Four posts carry the deck of an outdoor tracked carrier above its chassis, so 800 are needed a year. Each stands on a cross beam, whose top is 60 mm wide from back to front, and is welded under a bearer 40 mm wide, 172 mm higher. Its inner face is flush with the cross beam's inner edge, where the battery bay begins; the outermost 15 mm of the beam's top must stay free for a spanner. The worst load is 3 kN downward, when half the payload lands on a corner of the deck. The front pair also holds a removable shield plate by M6 screws in the outward face, 66 mm above and below the post's middle. Both ends are closed by welding.

A square tube of 40 x 40 x 2 mm in S235 matches the bearer's width, so the welds run along flush sides, and it leaves 20 mm of the cross beam's top free for the spanner. It is strong enough, though bending asks far more of it than the straight load: 3 kN over some 275 mm², at the section with a screw hole, is only 11 MPa. But the deck's corner lies 300 mm beyond the post and 200 mm outside it. Half the payload there, 1.47 kN, presses on the bearer's end with 2.2 kN, which brings 0.66 kN m to the joint lengthwise, and 0.29 kN m sideways. The post takes roughly half of each, and the bearer and the deck's tubes the rest: 0.33 and 0.15 kN m over a section modulus of 3.5 cm³ are 94 and 43 MPa. In all that is some 150 MPa, against a yield strength of 235 MPa.

The tube is sawn to 172 mm and drilled. The cross beam's edges are rounded to 7.5 mm, so the post's inner wall hangs at least 2.4 mm above the beam, too far for a plain weld on a 2 mm wall. So a 3 mm steel rod, 40 mm long, is laid in that gap and welded in with the wall. A 2 mm wall is too thin for an M6 thread, so the two holes are 9 mm with a small countersink, for blind rivet nuts whose heads then lie flush under the shield plate.

I drill all four posts alike. The rear pair needs no threads, but its holes let air out during welding, and the shop keeps one part instead of two. Left open, they would also let in rain and hose water, which would stand some 15 mm deep below the lower hole, so after painting, before the drives go in behind them, the rear pair's holes are closed with 9 mm plastic plugs.

The model below is the post sawn and drilled; the rod joins it at welding, and the rear pair's plugs after painting.

The part in CadQuery (millimetres):

```python
"""Post, drawn lying along x about its middle, with its outward face up (+z).

All four are drilled alike: the holes vent them, and in the front pair take the shield plate's rivet nuts.
The rear pair's are plugged after painting. A 3 mm rod, welded in under the inner wall, fills the gap over the cross beam's rounded edge.
"""

import cadquery as cq

DECK_TOP = 392
DECK_T = 2
DECK_TUBE = dict(w=30, h=30, wall=2, r=3)
FRAME_TOP = DECK_TOP - DECK_T
FRAME_BOTTOM = FRAME_TOP - DECK_TUBE["h"]
RIVET_NUT_D = 9
RIVET_NUT_HEAD = 10
RIVET_NUT_L = 14
CHASSIS_TUBE = dict(w=40, h=60, wall=2, r=4)
POST_TUBE = CHASSIS_TUBE | dict(h=40)
BEARER_BOTTOM = FRAME_BOTTOM - CHASSIS_TUBE["h"]
CROSS_BEAM_Z = 108
CROSS_BEAM_TOP = CROSS_BEAM_Z + CHASSIS_TUBE["w"] / 2
POST_L = BEARER_BOTTOM - CROSS_BEAM_TOP
POST_SCREW_PITCH = 132


def tube(length, w, h, wall, r):
    outer = cq.Workplane("XY").box(length, w, h).edges("|X").fillet(r)
    inner = cq.Workplane("XY").box(length, w - 2 * wall, h - 2 * wall).edges("|X").fillet(r - wall)
    return outer.cut(inner)


result = (
    tube(POST_L, **POST_TUBE)
    .faces(">Z")
    .workplane(origin=(0, 0, 0))
    .pushPoints([(-POST_SCREW_PITCH / 2, 0), (POST_SCREW_PITCH / 2, 0)])
    .cskHole(RIVET_NUT_D, RIVET_NUT_HEAD, 90, depth=RIVET_NUT_L)
)
```
